Carries the left half of a bar stool's backrest from inside the seat pan. Datum: the pan's underside on the seat's axis; x right, y forward, z up, in mm.

- Seat end: clamped between blocks grooved for 25.4 mm round tube, centre line at x -148.5, z 33.5, parallel to y. Vertical M6 bolts at y ±42; along the tube's centre line the blocks end at y ±60.
- It leaves through an oval in the pan wall, 28.5 high.
- Back end: M5 screws enter the back's rear face at (-130.5, -261.4, 330.3) and (-133.8, -244.7, 254.2), square to it.
- Their heads sit on 12 mm bushes inside the post, each with an 8.3 mm pilot toward the back and two 4.3 mm keys, 12.5 apart along the post, at the head.
- Load: 225 N rearward at z 422, at every lean; this is half of the 450 N on the whole back.
- The top is in reach of hands and clothes.
- 2,000 a year, plus mirrored twins.

The load acts 389 mm above the clamped tail: 87.5 Nm. At the rear tail bolt a 25.4 x 2 mm tube has 536 mm³ left beside its 6.6 mm holes, so it bears 163 MPa. I choose S355, because the post flexes at every lean.

The line of the tail and the line beside the two back screws meet behind the seat. One bend of 60 mm radius, through 78°, therefore makes the whole post, and its twin has the same bend, with holes and tip turned the other way. All holes fall on straight, round tube.

At each back screw the rear wall is opened to 12.5 mm, with two 4.5 mm notches for the bush's keys; the front wall has an 8.5 mm hole for its pilot.

The top is pressed shut, so there is no open end to catch a sleeve. Over the last 20 mm the tube is two walls thick and 39 mm wide, lies on the side toward the back, and is cut round. The post is chromed after drilling.

The model, in FreeCAD:

```python
"""Left post, in its own frame: the origin is on the tube's centre line midway between the back screws, z points to the tip and y to the backrest."""

from math import degrees, pi, sin, tan

import FreeCAD as App
import Part
from FreeCAD import Vector

tube_d, bend_r = 25.4, 60
tube_r = tube_d / 2
post_wall = 2
m6_hole = 6.6
sunk_d = 12.5
notch_d = 4.5
pilot_hole = 8.5
hoop_z = 474
spacer_h = 2
swivel_h = 19
swivel_z = hoop_z + tube_r + spacer_h
pan_t = 1
batten_h = 52
vinyl = 0.9
pan_z = swivel_z + swivel_h
board_z = pan_z + pan_t + batten_h
back_y, back_z, back_lean = 44, 895, 11.3
core_r = 330
card_t = 2
hem_t = 2
card_r = core_r + 2 * hem_t
rear_r = card_r + card_t + vinyl
post_s, post_z, post_skew, post_tip, screw_pitch = 133, -35, 2.7, 101, 78
flat_l, flat_run = 20, 1.2 * tube_d
flat_w = pi * (tube_d - post_wall) / 2 + post_wall
tail_end, tail_screw_y = 60, 42
lower_cradle_h = 25
upper_cradle_h = 12
cradle_depth = (lower_cradle_h + tube_d + upper_cradle_h - batten_h) / 2
tail_z = board_z - upper_cradle_h + cradle_depth - tube_r
X, Y, Z = Vector(1, 0, 0), Vector(0, 1, 0), Vector(0, 0, 1)
back = App.Placement(Vector(0, back_y, back_z), App.Rotation(X, back_lean))


def on_back(s, z, r):
    """A place on the backrest at radius r; its y points to the sitter."""
    turn = App.Placement(Vector(0, 0, 0), App.Rotation(Z, degrees(s / core_r)))
    return turn * App.Placement(Vector(0, -r, z), App.Rotation())


def post_place(side):
    """A post in the backrest's frame, from midway between its screws; side 1 is +x."""
    skew = App.Placement(Vector(0, 0, 0), App.Rotation(Y, -side * post_skew))
    return on_back(side * post_s, post_z, rear_r + tube_r) * skew


upright = back * post_place(1)
upright_dir = upright.Rotation.multVec(Z)
elbow = upright.Base - upright_dir * ((upright.Base.z - tail_z) / upright_dir.z)
tail_x = elbow.x
post_screws = [
    App.Placement(Vector(0, -tube_r, z), App.Rotation(X, 90))
    for z in (-screw_pitch / 2, screw_pitch / 2)
]


def post_path(side):
    """Tail end, elbow and tip of a post, in its own frame."""
    own = (back * post_place(side)).inverse()
    return [own.multVec(Vector(side * tail_x, y, tail_z)) for y in (tail_end, elbow.y)] + [Vector(0, 0, post_tip)]


def through(places, d):
    """Holes in a tube: the mouth of each, with z pointing out, its diameter and its depth."""
    return [(place, d, tube_d + 4) for place in places]


def sunk(places):
    """The same for a bush and its screw head, with y along the tube: notches, pilot hole, and the near wall opened."""
    notches = [
        (place * App.Placement(Vector(0, side * sunk_d / 2, 0), App.Rotation()), notch_d, tube_r)
        for place in places
        for side in (-1, 1)
    ]
    return notches + through(places, pilot_hole) + [(place, sunk_d, tube_r) for place in places]


def post_holes(side):
    own = (back * post_place(side)).inverse()
    tail = [
        own * App.Placement(Vector(side * tail_x, y, tail_z - tube_r), App.Rotation(X, 180))
        for y in (-tail_screw_y, tail_screw_y)
    ]
    return through(tail, m6_hole) + sunk(post_screws)


def rounded_rect(w, h, r, centre):
    """A level rectangle with rounded corners."""
    u, v = w / 2 - r, h / 2 - r
    corners = [(u, v), (-u, v), (-u, -v), (u, -v)]
    arcs = [
        Part.makeCircle(r, centre + Vector(x, y, 0), Z, 90 * i, 90 * (i + 1))
        for i, (x, y) in enumerate(corners)
    ]
    edges = []
    for i, arc in enumerate(arcs):
        following = arcs[(i + 1) % 4]
        edges += [arc, Part.makeLine(arc.Vertexes[-1].Point, following.Vertexes[0].Point)]
    return Part.Wire(edges)


def pressed(inset):
    """The run from the round tube to the flat, inset from its outside."""
    size = tube_d - 2 * inset - 0.2
    round_end = rounded_rect(size, size, size / 2 - 0.1, Vector(0, 0, flat_z - flat_run))
    flat_end = rounded_rect(
        flat_w - 2 * inset, 2 * (post_wall - inset), 0.1, Vector(0, tube_r - post_wall, flat_z)
    )
    return Part.makeLoft([round_end, flat_end], True, True)


side = -1

tail, bend, tip = post_path(side)
flat_z = post_tip - flat_l
top = Vector(0, 0, flat_z - flat_run)

to_tail = (tail - bend).normalize()
to_top = (top - bend).normalize()
half_angle = to_tail.getAngle(to_top) / 2
inward = (to_tail + to_top).normalize()
arc_start = bend + to_tail * (bend_r / tan(half_angle))
arc_mid = bend + inward * (bend_r / sin(half_angle) - bend_r)
arc_end = bend + to_top * (bend_r / tan(half_angle))
path = Part.Wire([
    Part.makeLine(tail, arc_start),
    Part.Arc(arc_start, arc_mid, arc_end).toShape(),
    Part.makeLine(arc_end, top),
])
outside, bore = [
    path.makePipeShell([Part.Wire([Part.makeCircle(r, tail, bend - tail)])], True, False)
    for r in (tube_r, tube_r - post_wall)
]
part = outside.cut(bore)

# The top is pressed shut against the backrest and rounded.
part = part.fuse(pressed(0)).cut(pressed(post_wall - 0.15))
low_left = Vector(-flat_w / 2, tube_r, flat_z)
low_right = Vector(flat_w / 2, tube_r, flat_z)
high_right = Vector(flat_w / 2, tube_r, post_tip - flat_w / 2)
high_left = Vector(-flat_w / 2, tube_r, post_tip - flat_w / 2)
outline = Part.Wire([
    Part.makeLine(low_left, low_right),
    Part.makeLine(low_right, high_right),
    Part.Arc(high_right, Vector(0, tube_r, post_tip), high_left).toShape(),
    Part.makeLine(high_left, low_left),
])
flat = Part.Face(outline).extrude(Vector(0, -2 * post_wall, 0))
part = part.fuse(flat)

for place, d, depth in post_holes(side):
    part = part.cut(Part.makeCylinder(d / 2, depth, place.Base, place.Rotation.multVec(-Z)))

result = part
Part.show(result)
```
